- Lower grille of a camera drone's left wing: keeps a palm off two propellers and lets their air out.
- Datum: drone's middle, y to the tail, z from the floor.
- Closes a cage with corners (-18, 66), (-18, -42.5), (-23.4, -51), (-23.4, -71), (-27, -74.5), (-54, -74.5), (-86.5, -50), (-86.5, 52), (-71.4, 72.7), (-22.3, 72.7), all rounded.
- Cage posts end at z 2.6, for 1.4 mm screws with 2.6 heads: (-20.1, 6), (-84, 22), (-25.6, -66), (-51.7, -71.8), (-79, -52), (-70.6, 68.8), (-24.2, 70.2). The first two carry 2.5 mm spigots, 0.4 long. The pattern's scale varies by 0.35 %.
- Ribs lie under the cage's, whose long diagonals are 12.85 apart.
- Propellers: centres (-52, 40.5) and (-52, -27), hubs down to z 4.6, blades to 4.8.
- Magnet 4 x 2 at (-82.3, 0.6), close to the underside.
- Load: 5 N at one spot. 100,000 a year.

Stiffness decides this part: 5 N must not push a rib into a blade. I choose PA6-GF30 and ribs that are narrow but deep, 1.0 wide at the foot and 2.4 high, so they block little air. They leave 2.4 under the blades and 2.2 under the hubs. I estimate 0.3 mm/N at worst, so 5 N takes 1.5; a sample has to confirm it. An open ring lies under each hub. One short cross rib, from (-20, 38.8) to (-38.9, 54.9), has no cage rib above it: it ties two bars to the inner rim and costs a little air.

The farthest post is 84 from the first, so the pattern can stray 84 x 0.0035 = 0.29. Only the first seat is round. The other six are slots that point at it and give each screw 0.35 either way. The second spigot sits in such a slot and sets the angle.

Screw heads are sunk 1.0 into the underside. A 1.1 flange and a 1.1 wall run round the rim, and the ribs carry on over the flange to the wall. The magnet drops in from above onto a 0.8 floor and is glued there, since its 4.1 hole doesn't grip it. Injection moulded. Ribs and a rim with straight sides would bind in the mould; they need about 0.5°. I give them the 0.6° of the cage's sides: the openings widen upward, and the rim's outside spreads toward the cage. Over its 2.4 a rib loses 0.025 a side and is 0.95 wide at the top. On average that is 2.5 % of its width, so 5 N takes 1.5 / 0.975 = 1.54, still inside the 2.2 under the hubs. The magnet's eye has the same draft, and a web ties it to the rim's wall: standing free, it would leave a slit of 0.12, too thin for the mould's steel. The holes for screws and magnet are 1.8 deep at most and stay straight.

The part in CadQuery (millimetres):

```python
"""Left guard."""

import math
import cadquery as cq

DRAFT = 0.6  # of the cage's sides, which the rim meets and continues, and of the openings between the ribs
CLEAR_D = 1.6
SINK_D = 3.0
SIDES = (1, -1)
ROTOR_X, REAR_Y, FRONT_Y = 52.0, 40.5, -27.0
ROTOR_YS = (REAR_Y, FRONT_Y)
RAIL_X = 18.0
TIP_X = 86.5
WING = [(RAIL_X, 66, 3), (RAIL_X, -42.5, 3), (23.4, -51, 2), (23.4, -71, 1.5), (27, -74.5, 1.5), (54, -74.5, 12), (TIP_X, -50, 22), (TIP_X, 52, 20), (71.4, 72.7, 11), (22.3, 72.7, 1.5)]
RIM_BEVELS = (0.1, 0.1, 0.1, 0.6, 0.8, 0.9, 1.2, 1.0, 0.5, 0.4)
FLANGE_WIDTHS = (3.0, 3.0, 5.4, 4.0, 2.2, 2.4, 4.3, 3.0, 2.5, 4.0)  # rim of the guard
RIM_Z = 13.2
RIB_W = 1.2
RIB_FILLET = 0.6
RIB_ANGLE, RIB_FIRST, RIB_PITCH, RIB_BEND = 54.5, 7.5, 12.85, 15.0  # long diagonals
BAR_FIRST, BAR_PITCH = 26.1, 12.8  # lengthwise bars into which they bend
CORNER_RIB = -7.4  # the short diagonal in the front inner corner
CROSS_ANGLE = 40.5
CROSS_RIBS = [(-3.4, 57, 78), (-16.8, 26, 54.5), (-37.5, 47.4, 84), (-56.5, 25.5, 68.2), (-71, 76.4, 84)]  # offset, from x, to x
GUARD_CROSS_RIB = (16.5, 20, 38.9)
GUARD_SPIGOTS = [(20.1, 6), (84, 22)]  # the first post sets the guard's place, the second its angle
GUARD_SCREWS = [*GUARD_SPIGOTS, (25.6, -66), (51.7, -71.8), (79, -52), (70.6, 68.8), (24.2, 70.2)]
GUARD_FLOAT = 0.25  # each way along the guard's slots, since cage and guard shrink differently
GUARD_H, GUARD_WALL, FLANGE_T, GUARD_BOSS_D, GUARD_SEAT_Z = 2.6, 1.1, 1.1, 4.6, 1.0
GUARD_RIB_W, GUARD_LATTICE_H = 1.0, 2.4  # glass-filled, they give 0.2 to 0.3 mm a newton and lie 2.4 or more under the blades
GUARD_RING_D, GUARD_LAND_D, SPIGOT_D, SPIGOT_H = 15.0, 3.8, 2.5, 0.5
MAGNET_AT = (82.3, 0.6)
MAGNET_D = 4.0
EYE_D = 5.8
EYE_FLOOR = 0.8


def lean(height):
    """How far a drafted face moves over that height."""
    return abs(height) * math.tan(math.radians(DRAFT))


def plan(corners, z=0.0, inset=0.0):
    """An anticlockwise outline with rounded corners at height z, each edge moved in by its inset."""
    count = len(corners)
    insets = list(inset) if isinstance(inset, (list, tuple)) else [inset] * count
    points = [cq.Vector(c[0], c[1], z) for c in corners]
    ways = [(points[(k + 1) % count] - points[k]).normalized() for k in range(count)]
    rounds = []
    for k, corner in enumerate(corners):
        a, b = ways[k - 1], ways[k]
        turn = math.atan2(a.cross(b).z, a.dot(b))
        point = points[k] + (a * -insets[k] + b * insets[k - 1]) * (1 / math.sin(turn))
        radius = corner[2] if len(corner) > 2 else 0
        if radius:
            radius = max(radius - math.copysign((insets[k - 1] + insets[k]) / 2, turn), min(radius, 1.5))
        reach = radius * math.tan(abs(turn) / 2)
        middle = point + (b - a).normalized() * (radius * (1 / math.cos(turn / 2) - 1))
        rounds.append((point - a * reach, middle, point + b * reach, radius))
    edges = []
    for k, (start, middle, end, radius) in enumerate(rounds):
        if radius:
            edges.append(cq.Edge.makeThreePointArc(start, middle, end))
        edges.append(cq.Edge.makeLine(end, rounds[(k + 1) % count][0]))
    return cq.Wire.assembleEdges(edges)


def lofted(corners, *levels):
    """A solid through an outline at several (height, inset) levels."""
    return cq.Solid.makeLoft([plan(corners, z, inset) for z, inset in levels], True)


def on_diagonal(offset, x):
    """The point at x on a long diagonal rib."""
    a = math.radians(RIB_ANGLE)
    return x, (offset - x * math.sin(a)) / math.cos(a)


def on_cross(offset, x):
    """The point at x on a cross rib."""
    a = math.radians(CROSS_ANGLE)
    return x, (offset + x * math.sin(a)) / math.cos(a)


def rib_paths(cross_ribs):
    """Centre lines of the lattice: each diagonal bends into a lengthwise bar at the rear, the front or both."""
    paths = []
    for k in range(7):
        offset = RIB_FIRST + k * RIB_PITCH
        rear_x, front_x = BAR_FIRST + (k - 3) * BAR_PITCH, BAR_FIRST + (k + 1) * BAR_PITCH
        rear = [(rear_x, 76), on_diagonal(offset, rear_x)] if k >= 3 else [on_diagonal(offset, RAIL_X)]
        front = [on_diagonal(offset, front_x), (front_x, -76)] if k <= 3 else [on_diagonal(offset, TIP_X)]
        paths.append(rear + front)
    paths.append([on_diagonal(CORNER_RIB, BAR_FIRST - RIB_W), on_diagonal(CORNER_RIB, BAR_FIRST + BAR_PITCH)])
    return paths + [[on_cross(offset, x0), on_cross(offset, x1)] for offset, x0, x1 in cross_ribs]


def rib_outline(path, width):
    """A rib of even width along a path with rounded bends."""
    points = [cq.Vector(*p) for p in path]
    ways = [(b - a).normalized() for a, b in zip(points, points[1:])]
    sides = []
    for side in SIDES:
        corners = []
        for k, point in enumerate(points):
            a, b = ways[max(k - 1, 0)], ways[min(k, len(ways) - 1)]
            shift = cq.Vector(a.y + b.y, -a.x - b.x) * (side * width / 2 / (1 + a.dot(b)))
            radius = RIB_BEND + side * math.copysign(width / 2, a.cross(b).z) if 0 < k < len(ways) else 0
            corners.append(((point + shift).x, (point + shift).y, radius))
        sides.append(corners)
    return plan(sides[0] + sides[1][::-1])


def rounded_openings(sketch):
    """The outlines of the lattice's cells with their corners rounded where the edges are long enough; slivers are filled."""
    cells = []
    for cell in sketch.reset().faces().vals():
        if cell.Area() < 4:
            continue
        cell = cq.Face.makeFromWires(cell.outerWire())
        ends = []  # point, direction away from it and length, for both ends of each edge
        for edge in cell.outerWire().Edges():
            ends.append((edge.startPoint(), edge.tangentAt(0), edge.Length()))
            ends.append((edge.endPoint(), edge.tangentAt(1) * -1, edge.Length()))
        corners = []
        for corner in [vertex.Center() for vertex in cell.outerWire().Vertices()]:
            before, after = sorted(ends, key=lambda e: (e[0] - corner).Length)[:2]
            turn, room = math.pi - before[1].getAngle(after[1]), 0.48 * min(before[2], after[2])
            if turn > 0.25 and RIB_FILLET * math.tan(turn / 2) < room:
                corners.append(corner)
        for corner in corners:
            nearest = min(cell.Vertices(), key=lambda v: (v.Center() - corner).Length)
            cell = cell.fillet2D(RIB_FILLET, [nearest])
        cells.append(cell)
    return cells


def guard_seats(places, d, z=0.0):
    """A round of diameter d at the guard's first screw, and at each other place a slot of that width that points at it."""
    x0, y0 = places[0]
    seats = cq.Workplane("XY", origin=(0, 0, z)).pushPoints([(x0, y0)]).circle(d / 2)
    for x, y in places[1:]:
        angle = math.degrees(math.atan2(y - y0, x - x0))
        seats = seats.pushPoints([(x, y)]).slot2D(2 * GUARD_FLOAT + d, d, angle)
    return seats


def guard_openings(rim):
    cells = cq.Sketch().face(plan(WING, 0, rim))
    for path in rib_paths([*CROSS_RIBS, GUARD_CROSS_RIB]):
        cells = cells.face(rib_outline(path, GUARD_RIB_W), mode="s").clean()
    cells = (
        cells.push([(ROTOR_X, y) for y in ROTOR_YS])
        .circle(GUARD_RING_D / 2, mode="s")
        .circle(GUARD_RING_D / 2 - RIB_W)
        .reset()
        .push(GUARD_SCREWS)
        .circle(GUARD_BOSS_D / 2, mode="s")
        .reset()
        .push([MAGNET_AT])
        .circle(EYE_D / 2, mode="s")
        .reset()
        .clean()
    )
    return rounded_openings(cells)


def drafted(cell, z):
    """A cell of the lattice as a solid that widens upward from z, so that the mould's upper half draws out of it. It follows the cell's outline only and fills any island."""
    edges, grow = cell.outerWire().Edges(), lean(GUARD_H)
    if len(edges) == 1:  # the round under a hub
        radius = edges[0].radius()
        return cq.Solid.makeCone(radius, radius + grow, GUARD_H, edges[0].Center() + cq.Vector(0, 0, z))
    loose = [[edge.startPoint(), edge.positionAt(0.5), edge.endPoint()] for edge in edges]
    chain = [loose.pop()]  # start, middle and end of each edge, in turn round the cell
    while loose:
        last = chain[-1][2]
        loose.sort(key=lambda e: min((e[0] - last).Length, (e[2] - last).Length))
        edge = loose.pop(0)
        chain.append(edge if (edge[0] - last).Length < (edge[2] - last).Length else edge[::-1])
    corners = [point for edge in chain for point in edge[:2]]
    if sum(a.cross(b).z for a, b in zip(corners, [*corners[1:], corners[0]])) < 0:  # clockwise
        grow = -grow
    ways = []  # directions at each edge's start, middle and end
    for start, middle, end in chain:
        chord, first, second = (end - start).normalized(), (middle - start).normalized(), (end - middle).normalized()
        ways.append((first * (2 * first.dot(chord)) - chord, chord, second * (2 * second.dot(chord)) - chord))
    wires = []
    for height, out in ((z, 0), (z + GUARD_H, grow)):
        # the limit of 0.1 keeps very sharp corners from running out into the ribs
        move = lambda point, a, b: point + cq.Vector(a.y + b.y, -a.x - b.x) * (out / max(1 + a.dot(b), 0.1)) + cq.Vector(0, 0, height)
        starts = [move(edge[0], ways[k - 1][2], ways[k][0]) for k, edge in enumerate(chain)]
        outline = []
        for k, (start, middle, end) in enumerate(chain):
            a, b = starts[k], starts[(k + 1) % len(starts)]
            if (middle * 2 - start - end).Length > 1e-4:
                outline.append(cq.Edge.makeThreePointArc(a, move(middle, ways[k][1], ways[k][1]), b))
            else:
                outline.append(cq.Edge.makeLine(a, b))
        wires.append(cq.Wire.assembleEdges(outline))
    return cq.Solid.makeLoft(wires, True)


def make_right_guard():
    """The lower lattice repeats the upper one, with an open ring under each hub; its ribs run on over the flange to the wall."""
    edge = lean(RIM_Z - GUARD_H)
    guard = cq.Workplane(obj=lofted(WING, (0, [edge + 0.6 * b for b in RIM_BEVELS]), (GUARD_SEAT_Z, lean(RIM_Z - GUARD_SEAT_Z)), (GUARD_H, edge)))
    guard = guard.cut(cq.Solid.extrudeLinear(plan(WING, GUARD_LATTICE_H, edge + GUARD_WALL), [], cq.Vector(0, 0, GUARD_H)))
    guard = guard.cut(cq.Workplane().newObject([drafted(cell, 0) for cell in guard_openings(FLANGE_WIDTHS)]))
    guard = guard.cut(cq.Workplane().newObject([drafted(cell, FLANGE_T) for cell in guard_openings(edge + GUARD_WALL)]))
    # the magnet's eye above the flange, an island in its cell: a hair narrower than its foot, so that it doesn't overhang, and tied to the wall by a web
    (x, y), eye_r, rise = MAGNET_AT, EYE_D / 2 - lean(GUARD_H), GUARD_H - FLANGE_T
    guard = guard.union(cq.Workplane(obj=cq.Solid.makeCone(eye_r, eye_r - lean(rise), rise, cq.Vector(x, y, FLANGE_T))))
    web = lofted([(x, y - 2), (TIP_X - 0.5, y - 2), (TIP_X - 0.5, y + 2), (x, y + 2)], (FLANGE_T, 0), (GUARD_H, lean(rise)))
    guard = guard.union(cq.Workplane(obj=web))
    guard = guard.union(guard_seats(GUARD_SCREWS, GUARD_LAND_D).extrude(GUARD_H))  # lands for the posts run down through the bevel and keep a wall round each screw's head
    guard = guard.cut(cq.Workplane("XY", origin=(x, y, EYE_FLOOR)).circle((MAGNET_D + 0.1) / 2).extrude(GUARD_H - EYE_FLOOR))
    guard = guard.cut(guard_seats(GUARD_SCREWS, SINK_D - 0.2).extrude(GUARD_SEAT_Z))
    guard = guard.cut(guard_seats(GUARD_SCREWS, CLEAR_D).extrude(GUARD_H))
    return guard.cut(guard_seats(GUARD_SPIGOTS, SPIGOT_D + 0.1, GUARD_H - SPIGOT_H).extrude(SPIGOT_H))


result = make_right_guard().mirror("YZ")
```
